This arm carries one motor of a folding pocket quadcopter and is also its landing leg. Heights are from the floor. It turns on a fixed 3 mm post, in a round space 6.4 mm wide, between a rubber ring pressing up at 12.6 mm and a flat cover at 15.8 mm. A broken kerb round the ring rises to 12.3 mm and reaches 3.3 mm from the post's axis. The cover has two opposite radial dimples, 0.2 mm deep, at 118° from the open arm, and another pair for the folded position. The arm folds by 118° at the front of the body and by 125° at the rear. Beside the post, fixed walls stop the arm's flanks 2.1 mm from its centre line. The motor, a 6 x 12 mm can, stands upright 13.2 mm from the post with its underside at 6.2 mm. Two 0.4 mm leads from that underside must reach the post's top, wrap round it under the cover and leave on the body's side, protected throughout. A finger may push the motor sideways with 20 N against a stop. Make 400,000 a year.

PA6 suits a part that must slide on its post, flex when forced and survive landings. It is injection moulded, drawn along the motor's axis, so the pod, its foot and the eye need no slides.

The beam is 4.2 mm wide and 3.5 mm high, with a channel for the leads open below and 0.9 mm walls. Against a sideways push it is weakest 4.25 mm from the pivot, where the channel breaks through to the top: 20 N x 8.95 mm x 2.1 / 17.6 mm⁴ = 21 MPa, about half of what moist PA6 bears.

The leads climb a bulge on the pod's inner side, pass over two sills that keep them in the channel, and come up a ramp into a gutter on top of the eye.

The motor sits on a step at 6.2 mm. Five crush ribs on a 5.9 mm circle grip it in a bore that widens upward from 6.08 mm, so the bore itself need not be exact.

Two pips on the eye, 0.15 mm high with 30° ramps, ride out of the dimples under a firm push.

The part in CadQuery (millimetres):

```python
"""Arm."""

import math
import cadquery as cq

ROTOR_X, ROTOR_Y = 25, 25
PIVOT_X, PIVOT_Y = 14.5, 17
REACH = math.hypot(ROTOR_X - PIVOT_X, ROTOR_Y - PIVOT_Y)
DRAFT = 1
SEAM = 15.8  # underside of the cover, on which the eye's top bears
TRAY_FLOOR = 11.8
POST_D = 3
POST_PLAY = 0.1
RING_CORD, RING_SQUEEZE = 1, 0.18  # the O-ring under each eye is the pivot's spring
PIP_ANGLE, PIP_H, PIP_CREST, PIP_RAMP = 118, 0.15, 0.5, 30  # two opposite pips on the eye click into the cover, open and folded
LEAD_IN = 0.2
ARM_TOP, ARM_PARTING, ARM_BOTTOM = 15.6, 15.1, 12.1
BEAM_WIDTH, BEAM_ROOT = 4.2, 3.5
BEAD, BEAD_START = 0.06, 4.5  # beyond the fixed walls the rim above the parting stands proud
BEAM_BLEND_R, BULGE_BLEND_R, FOOT_BLEND_R = 1.5, 0.8, 0.3  # where they run into the pod
ARM_EYE_D, EYE_BOTTOM = 6.2, TRAY_FLOOR + RING_CORD - RING_SQUEEZE
ARM_WALL = 0.9
GUTTER_D, GUTTER_FLOOR = 4.9, 14.6  # the leads lie in the top of the eye, under the cover
GUTTER_EXIT = (132, 286)  # between these angles the gutter has no wall
POD_D, POD_BOTTOM, POD_FLOOR, POD_EDGE_R, POD_DRAFT = 7.6, 4.5, 5.4, 1, 0.5
POD_SEAT_D = 4.8
GRIP, GRIP_PLAY = 0.1, 0.08  # crush ribs stand this tight in a bore with this much play
POD_RIBS, POD_RIB_D = 5, 1
FOOT_D = 4.3
BULGE_WIDTH, BULGE_END, BULGE_R = 3.8, 8.35, 1.5
CHANNEL_WIDTH = BEAM_WIDTH - 2 * ARM_WALL
CHANNEL_TOP = ARM_TOP - ARM_WALL
CHANNEL_START = 4.2  # the beam's root is solid up to here
SHAFT_WALL, SILL = 0.8, 12.8  # the leads climb the bulge and pass over its sill
ROOT_SILL = 13.6  # in line with it they pass over the beam's root into the gutter
PEEP_AT, PEEP_D = (4.4, -1), 0.8  # this corner of the gutter looks out beside the cover
EJECTOR_AT, EJECTOR_D, EJECTOR_DEPTH = 5.7, 1.6, 0.05
MOTOR_D, MOTOR_L, MOTOR_TOP = 6, 12, 18.2
MOTOR_SEAT = MOTOR_TOP - MOTOR_L


def block(x0, x1, y0, y1, start, stop, draft=DRAFT):
    """A rectangular prism that narrows from start to stop."""
    return (
        cq.Workplane("XY", origin=((x0 + x1) / 2, (y0 + y1) / 2, start))
        .rect(x1 - x0, y1 - y0)
        .extrude(stop - start, taper=draft)
    )


def turned(*profile):
    """A solid of revolution about z from (diameter, z) pairs."""
    return (
        cq.Workplane("XZ")
        .polyline([(d / 2, z) for d, z in profile])
        .close()
        .revolve(360, (0, 0, 0), (0, 1, 0))
    )


def taper(length, angle=DRAFT):
    """What the draft takes off a diameter over a length."""
    return 2 * length * math.tan(math.radians(angle))


def drafted(plan, start, stop, draft, *sizes):
    """A solid that narrows from its plan at start to stop."""
    inset = taper(abs(stop - start), draft) / 2
    wires = [plan(start, *sizes).val(), plan(stop, *sizes, inset=inset).val()]
    return cq.Workplane(obj=cq.Solid.makeLoft(wires, True))


def pips(angle, play=0.0):
    """Two opposite radial ridges on the eye's top; with play, the dimples that they click into."""
    height, inner, outer = PIP_H + play, GUTTER_D / 2 + 0.05 - 3 * play, ARM_EYE_D / 2 - 0.05 + 3 * play
    ramp = 1 / math.tan(math.radians(PIP_RAMP))
    crest, foot = PIP_CREST / 2 - play * ramp, PIP_CREST / 2 + PIP_H * ramp
    pip = (
        cq.Workplane("YZ", origin=(inner, 0, 0))
        .polyline([(-foot, SEAM), (foot, SEAM), (crest, SEAM + height), (-crest, SEAM + height)])
        .close()
        .extrude(outer - inner)
    )
    return [pip.rotate((0, 0, 0), (0, 0, 1), angle + turn) for turn in (0, 180)]


def beam_plan(z, start, width, pod, inset=0.0):
    """The beam's outline, blended into the pod."""
    left, half = start + inset - REACH, width / 2 - inset
    reach = pod / 2 + BEAM_BLEND_R
    blend_y = width / 2 + BEAM_BLEND_R
    blend_x = -math.sqrt(reach**2 - blend_y**2)
    share = (pod / 2 - inset) / reach
    x, y = blend_x * share, blend_y * share
    return (
        cq.Workplane("XY", origin=(REACH, 0, z))
        .moveTo(left, -half)
        .lineTo(left, half)
        .lineTo(blend_x, half)
        .tangentArcPoint((x, y), relative=False)
        .tangentArcPoint((x, -y), relative=False)
        .tangentArcPoint((blend_x, -half), relative=False)
        .close()
    )


def pod_plan(z, inset=0.0):
    """The outline of pod and bulge; the blends run from the bulge's rounded corners to the pod."""
    pod = POD_D / 2 - BEAD
    left = BULGE_END + inset - REACH
    corner_x, corner_y = BULGE_END + BULGE_R - REACH, BULGE_WIDTH / 2 - BULGE_R
    near, far = BULGE_R + BULGE_BLEND_R, pod + BULGE_BLEND_R
    span = math.hypot(corner_x, corner_y)
    angle = math.atan2(corner_y, corner_x) - math.acos((far**2 + span**2 - near**2) / (2 * far * span))
    blend_x, blend_y = far * math.cos(angle), far * math.sin(angle)
    share = (BULGE_R - inset) / near
    x0, y0 = corner_x + (blend_x - corner_x) * share, corner_y + (blend_y - corner_y) * share
    x1, y1 = blend_x * (pod - inset) / far, blend_y * (pod - inset) / far
    return (
        cq.Workplane("XY", origin=(REACH, 0, z))
        .moveTo(left, -corner_y)
        .lineTo(left, corner_y)
        .tangentArcPoint((x0, y0), relative=False)
        .tangentArcPoint((x1, y1), relative=False)
        .tangentArcPoint((x1, -y1), relative=False)
        .tangentArcPoint((x0, -y0), relative=False)
        .tangentArcPoint((left, -corner_y), relative=False)
        .close()
    )


def slot_plan(z, end, width, inset=0.0):
    """A rectangle from end to the pod's axis, rounded at its end."""
    left, right, half, r = end + inset, REACH - inset, width / 2 - inset, 0.7 - inset
    return (
        cq.Workplane("XY", origin=(0, 0, z))
        .moveTo(right, -half)
        .lineTo(left + r, -half)
        .tangentArcPoint((left, r - half), relative=False)
        .lineTo(left, half - r)
        .tangentArcPoint((left + r, half), relative=False)
        .lineTo(right, half)
        .close()
    )


def arm_skin():
    """The pivot is the z axis; the pod stands on +x, and the arm folds toward -y."""
    pod = POD_D - 2 * BEAD
    # pod and bulge
    arm = drafted(pod_plan, ARM_PARTING, POD_BOTTOM, POD_DRAFT).faces("<Z").edges().fillet(POD_EDGE_R)
    # foot
    toe = (FOOT_D - taper(POD_BOTTOM / 2, 2 * DRAFT)) / 2
    foot = (
        cq.Workplane("XZ", origin=(REACH, 0, 0))
        .moveTo(0, 0)
        .lineTo(0, POD_BOTTOM)
        .lineTo(FOOT_D / 2, POD_BOTTOM)
        .lineTo(toe, toe)
        .threePointArc((toe * math.sqrt(0.5), toe * (1 - math.sqrt(0.5))), (0, 0))
        .close()
        .revolve(360, (0, 0, 0), (0, 1, 0))
    )
    arm = (
        arm.union(foot)
        .edges(cq.selectors.NearestToPointSelector((REACH, 0, POD_BOTTOM)))
        .fillet(FOOT_BLEND_R)
    )
    arm = arm.union(drafted(beam_plan, ARM_PARTING, ARM_BOTTOM, DRAFT, 0, BEAM_WIDTH, pod - BEAD))
    arm = arm.cut(turned((0, ARM_BOTTOM - 1), (2 * BEAM_ROOT, ARM_BOTTOM - 1), (2 * BEAM_ROOT, EYE_BOTTOM), (0, EYE_BOTTOM)))  # clears the kerb
    rim = (
        beam_plan(ARM_PARTING, BEAD_START, BEAM_WIDTH + 2 * BEAD, POD_D)
        .extrude(ARM_TOP - ARM_PARTING)
        .faces(">Z")
        .edges("not <X")
        .fillet(0.2)
    )
    root = cq.Workplane("XY", origin=(0, 0, ARM_PARTING)).box(
        BEAD_START, BEAM_WIDTH, ARM_TOP - ARM_PARTING, centered=(False, True, False)
    )
    eye = turned((0, EYE_BOTTOM), (ARM_EYE_D - taper(ARM_PARTING - EYE_BOTTOM), EYE_BOTTOM), (ARM_EYE_D, ARM_PARTING), (ARM_EYE_D, SEAM), (0, SEAM))
    arm = arm.union(rim).union(root).union(eye)
    for pip in pips(PIP_ANGLE):
        arm = arm.union(pip)
    return arm


def arm_bores():
    """What the upper half of the mould takes out of the arm, and the lead-in under the post's hole, which the lower half forms."""
    bore, play, high = MOTOR_D + GRIP_PLAY, POST_D + POST_PLAY, SEAM + 0.5
    mouth = bore + taper(ARM_TOP - MOTOR_SEAT, POD_DRAFT)
    toe = FOOT_D - 2 * ARM_WALL
    bores = turned((0, high), (mouth + LEAD_IN, high), (mouth + LEAD_IN, ARM_TOP), (mouth, ARM_TOP - LEAD_IN), (bore, MOTOR_SEAT), (POD_SEAT_D, MOTOR_SEAT), (POD_SEAT_D - 0.1, POD_FLOOR),
                   (toe, POD_FLOOR), (toe - 0.3, 1.8), (toe / 2, ARM_WALL + 0.1), (0, ARM_WALL))
    # crush ribs that grip the can
    rib = turned((0, MOTOR_SEAT - 0.1), (POD_RIB_D, MOTOR_SEAT - 0.1), (POD_RIB_D, ARM_PARTING - 0.6), (0, ARM_PARTING + 0.6))
    rib = rib.translate(((MOTOR_D - GRIP + POD_RIB_D) / 2, 0, 0))
    for i in range(POD_RIBS):
        bores = bores.cut(rib.rotate((0, 0, 0), (0, 0, 1), i * 360 / POD_RIBS))
    bores = bores.translate((REACH, 0, 0))

    for end, floor, width in ((BULGE_END - 0.25, SILL, CHANNEL_WIDTH + 0.1), (BULGE_END + SHAFT_WALL - 0.1, POD_FLOOR, CHANNEL_WIDTH - 0.1)):  # slot and shaft for the leads
        bores = bores.union(drafted(slot_plan, high, floor, POD_DRAFT + 0.1, end, width))
    bores = bores.union(turned((0, high), (play, high), (play, EYE_BOTTOM + LEAD_IN), (play + LEAD_IN, EYE_BOTTOM), (0, EYE_BOTTOM)))

    # gutter: in from the beam, round the post on the +y side and out at the back
    floor = cq.Workplane("XY", origin=(0, 0, GUTTER_FLOOR))
    depth = high - GUTTER_FLOOR
    half = CHANNEL_WIDTH / 2
    flare = GUTTER_D / 2 * math.cos(math.radians(45))
    bend = (
        floor.moveTo(0, 0)
        .lineTo(GUTTER_D / 2, 0)
        .threePointArc((-flare, flare), (0, -GUTTER_D / 2))
        .close()
        .extrude(depth)
    )
    first, last = GUTTER_EXIT
    rim = [
        ((ARM_EYE_D / 2 + 0.5) * math.cos(math.radians(a)), (ARM_EYE_D / 2 + 0.5) * math.sin(math.radians(a)))
        for a in (first, (first + last) / 2, last)
    ]
    way_out = floor.moveTo(0, 0).lineTo(*rim[0]).threePointArc(rim[1], rim[2]).close().extrude(depth)
    way_in = (
        floor.polyline([(0, -half), (BEAM_ROOT, -half), (BEAM_ROOT, half), (flare, flare), (0, half)])
        .close()
        .extrude(depth)
    )
    bores = bores.union(bend.union(way_out).union(way_in))

    # the ramp that turns the leads' ends up as they are pushed through
    ramp = (
        cq.Workplane("XZ")
        .polyline([(GUTTER_D / 2, GUTTER_FLOOR), (CHANNEL_START - 0.5, ROOT_SILL), (CHANNEL_START + 0.1, ROOT_SILL), (CHANNEL_START + 0.15, high), (GUTTER_D / 2, high)])
        .close()
        .extrude(half, both=True)
    )
    peep = cq.Workplane("XY", origin=(*PEEP_AT, CHANNEL_TOP)).circle(PEEP_D / 2).extrude(high - CHANNEL_TOP)
    return bores.union(ramp).union(peep)


def make_arm():
    channel = block(CHANNEL_START, BULGE_END - 0.02, -CHANNEL_WIDTH / 2, CHANNEL_WIDTH / 2, ARM_BOTTOM - 0.1, CHANNEL_TOP)  # channel for the leads
    ejector = cq.Workplane("XY", origin=(EJECTOR_AT, 0, ARM_TOP)).circle(EJECTOR_D / 2).extrude(-EJECTOR_DEPTH)
    return arm_skin().cut(arm_bores()).cut(channel).cut(ejector)


result = make_arm()
```
